- Two brackets, one on each side wall of a film slitter, carry a cross beam with a lamp and, in front of it, a bar with laser pointers that mark where the cores go.
- Heights are from the floor, depths rearward from the winding shafts' axis.
- The walls end at 1,640 mm. Their inner faces are free above 1,500 mm, at depths of 280 to 580 mm.
- The beam, 80 mm deep and 60 mm high, has its underside at 1,812 mm and its middle at a depth of 450 mm.
- The pointer bar is 35 mm thick. Its axis is at 1,800 mm, at a depth of 260 mm, and it ends 20 mm short of each wall.
- Each bracket bears about 70 N from the beam and 60 N from the bar.
- Yearly need: 120, for left and right together.

A flat plate standing along each wall can reach both beam and pointer bar. It is laser-cut from 20 mm S235, which just fills the gap between wall and bar. All holes go right through, so the same piece serves left and right.

The foot overlaps the wall by 100 mm and is held by three M10 screws set in a triangle, which stops it from turning. The top is a flat 100 mm long under the 80 mm beam, which leaves a ledge for the weld at front and back.

From there an arm runs forward to the bar. Its end is 52 mm high, so the bar's whole 35 mm end face is backed, and one M10 screw holds it. The load is slight: 60 N × 125 mm / 11,200 mm³ is 0.7 MPa in the arm. Two windows are cut out of the leg.

Brackets and beam are welded and painted as one frame.

CAD program (build123d, mm):

```python
"""Gantry bracket."""

from functools import cache
from build123d import *

bracket_t = 20
gantry_screws = [(485, 1560), (545, 1560), (515, 1612)]
rail_at = (260, 1800)
beam_at = (450, 1842)
beam_size = (80, 60)
beam_under = beam_at[1] - beam_size[1] / 2
standing = (Align.CENTER, Align.CENTER, Align.MIN)


def outline(*corners):
    """A polygon of corners (u, v) or (u, v, radius)."""
    with BuildSketch() as sketch:
        Polygon(*[c[:2] for c in corners], align=None)
        for u, v, r in [c for c in corners if len(c) == 3]:
            fillet(sketch.vertices().sort_by_distance((u, v, 0))[0], r)
    return sketch.sketch


def boss(spots, d, z0, z1, plane=Plane.XY, mode=Mode.ADD):
    with Locations(*[plane.location * Pos(u, v, min(z0, z1)) for u, v in spots]):
        Cylinder(d / 2, abs(z1 - z0), align=standing, mode=mode)


def drill(spots, d, z0, z1, plane=Plane.XY):
    boss(spots, d, z0, z1, plane, Mode.SUBTRACT)


@cache
def make_gantry_bracket():
    with BuildPart() as part:
        extrude(outline((465, 1540, 8), (565, 1540, 8), (565, 1752, 50), (505, beam_under), (405, beam_under), (395, 1826), (235, 1826, 24), (235, 1774, 24),
                        (385, 1768, 60), (465, 1665, 80)), bracket_t)
        extrude(outline((410, 1790, 8), (475, 1728, 8), (528, 1752, 8), (490, 1792, 8)), bracket_t, mode=Mode.SUBTRACT)
        extrude(outline((483, 1708, 8), (512, 1655, 8), (535, 1655, 8), (535, 1732, 8)), bracket_t, mode=Mode.SUBTRACT)
        drill([*gantry_screws, rail_at], 11, 0, bracket_t)
    return part.part


result = make_gantry_bracket()
```
